- One of two parallel tubes that carry an unmanned aircraft's tail. It is pulled out for transport.
- Datum: the tube's rear end; distances run forward.
- Front socket: 51.1 mm bore, mouth at 637 mm, bottom at 963 mm. An upright M6 screw in an 8 mm sleeve locks the tube at 755 mm.
- Rear: a printed head is bonded 80 mm deep into the tube and made to suit its bore. The tail's fixing lies 66 mm behind the tube's end.
- A cable with an 18 mm plug at the front runs through the tube.
- Load: the tailplane's 0.25 m² at 140 km/h gives about 230 N up or down, half of it on each tube.
- The tail's angle steers the aircraft, so it should sag by only a few millimetres.
- Rain, and frequent handling; 80 pieces a year.

Stiffness and a sliding fit decide this part. A stock 6061-T6 tube of 50.8 × 1.6 mm fits the socket with 0.3 mm of play and needs only sawing, drilling and paint.

The load acts 703 mm behind the socket's mouth. Bending is 115 N × 703 mm = 81 Nm, and with a section modulus of 2,950 mm³ that gives 27 MPa. With its play the socket holds the tube only at the mouth and the bottom, 326 mm apart, so the tube bends 115 N × (703 mm)² × 1,029 mm / (3 × 69,000 MPa × 74,900 mm⁴) = 3.8 mm at the tail. The play itself adds 0.8 mm. That makes about 4.6 mm, still a few millimetres. The metal is far from its limit; the diameter is there for stiffness.

The length is 963 mm, so 326 mm sit in the socket. One 8.1 mm hole goes through both walls, 755 mm from the rear end, for the sleeve of the locking screw. It lies 118 mm inside the socket, where the bending has fallen by over a third. The 47.6 mm bore passes the cable and leaves room for the plug's holder.

The part in CadQuery (millimetres):

```python
"""Tail tube."""

import cadquery as cq

BOOM_D = 50.8
BOOM_X = (-1545, -582)
BOOM_WALL = 1.6
BOOM_LOCK_X = -790
BOOM_HOLE = 8.1

BOOM_LONG, BOOM_LOCK_Z = BOOM_X[1] - BOOM_X[0], BOOM_LOCK_X - BOOM_X[0]

tube = cq.Workplane("XY").circle(BOOM_D / 2).circle(BOOM_D / 2 - BOOM_WALL).extrude(BOOM_LONG)
lock_hole = (
    cq.Workplane("XZ", origin=(0, 0, BOOM_LOCK_Z))
    .circle(BOOM_HOLE / 2)
    .extrude(BOOM_D, both=True)
)

result = tube.cut(lock_hole)
```
